The long wall of a guarded machine cell needs a member along its foot, tying two corner uprights together. Positions are from the middle of its length and from the floor.
1. The uprights are 120 mm square, with 2270 mm between their faces.
2. A middle upright, 120 x 60 mm, stands on it at 0 and is flush with the wall's outside. Its lower end is 100 mm above the floor. It props the beam that the gantry runs on, and brings down up to 2.5 kN.
3. Two floor bars meet its inner face at -185 and +765 mm, centred 60 mm above the floor.
4. The slot left at the floor may be 20 mm at most, so that no hand passes (ISO 13857), but wash water must run out.
5. A 100 kg person may step on it anywhere.
6. Twenty a year; the floor is washed daily.

Height comes first: the top must be at 100 mm and the slot below may be 20 mm, so the member is 80 mm high. A width of 120 mm matches the uprights, which makes both wall faces flush and gives the middle upright its full footing.

A rectangular stainless 304 tube, 120 x 80 x 4 mm, does this with two saw cuts at 2270 mm. Strength doesn't decide the wall thickness: the person's 1 kN and the middle upright's 2.5 kN, both at mid-length on simple supports, give about 51 MPa and 2.7 mm of sag, and 304 yields at about 210 MPa. The true sag is less, since the ends are welded and the beam above carries part of the load itself. The 4 mm wall gives the welds of the uprights and floor bars solid metal to run into. There are no holes, so water can't enter once the ends are welded shut.

CAD program (CadQuery, mm):

```python
"""Far sill. Its length lies along Z and its height along Y; the origin is the middle of the tube, 60 above the floor."""

import cadquery as cq

CELL_X = 1135
POST, BEAM_H, TUBE_WALL = 120, 80, 4  # wall
LENGTH = 2 * CELL_X

outer = cq.Workplane("XY").box(POST, BEAM_H, LENGTH).edges("|Z").fillet(2 * TUBE_WALL)
inner = (
    cq.Workplane("XY")
    .box(POST - 2 * TUBE_WALL, BEAM_H - 2 * TUBE_WALL, LENGTH)
    .edges("|Z")
    .fillet(TUBE_WALL)
)

result = outer.cut(inner)
```
